Two free-running wheels at the back of a child's tricycle need an axle. Measured from the tricycle's centre line, on each side:

- a plastic plug in the frame's cross tube, bored 10.3 mm, has its outer face at 161 mm;
- the wheel's hub, also bored 10.3 mm, runs from 163.3 to 217.3 mm, with a 2 mm washer and 0.3 mm of play at each end;
- the tyre's centre is at 192.3 mm;
- a bought push-on cap for unhardened 10 mm rod starts at 219.6 mm and is 7 mm deep inside. Its teeth must bite the axle.

The rear wheels together carry 333 N. In a hard turn one wheel may take all of it, and nothing may yield. Wheels and axle get wet and are never oiled. Yearly need: 50,000.

One straight rod through both plugs keeps the two wheels in line without any adjustment. The bores and caps call for 10 mm, so the question is which steel.

With all 333 N on one wheel, the lever from tyre centre to plug face is 31.3 mm. That gives 10.4 Nm on a section modulus of 98.2 mm³, or 106 MPa. Plain S235 at 235 MPa carries this, and it stays soft enough for the caps' teeth, so hardening would only do harm.

The rod is 448.6 mm long, which puts 4.7 mm into each cap and leaves room before the cap's end. A 0.5 mm chamfer at both ends leads it through the plugs and into the caps. It is cut from stock-diameter rod with no turning, then zinc plated 8 µm against rust. That coat takes little of the 0.3 mm running play.

The part in FreeCAD (millimetres):

```python
"""Rear axle."""

import FreeCAD as App
import Part
from FreeCAD import Vector

CROSS_L = 318
ROD_D = 10
REAR_HUB_Z = 25
REAR_HUB_IN = 29
PLUG_SEAT = 2
WASHER_T, END_PLAY, CAP_GRIP = 2, 0.3, 4.7
TRACK = CROSS_L / 2 + PLUG_SEAT + WASHER_T + REAR_HUB_IN + END_PLAY
REAR_CAP = TRACK + REAR_HUB_Z + END_PLAY + WASHER_T

half = Part.makeCylinder(ROD_D / 2, REAR_CAP + CAP_GRIP, Vector(0, 0, 0), Vector(1, 0, 0))
end_edges = [e for e in half.Edges if e.CenterOfMass.x > REAR_CAP]
half = half.makeChamfer(0.5, end_edges)

result = half.fuse(half.mirror(Vector(0, 0, 0), Vector(1, 0, 0)))
Part.show(result)
```
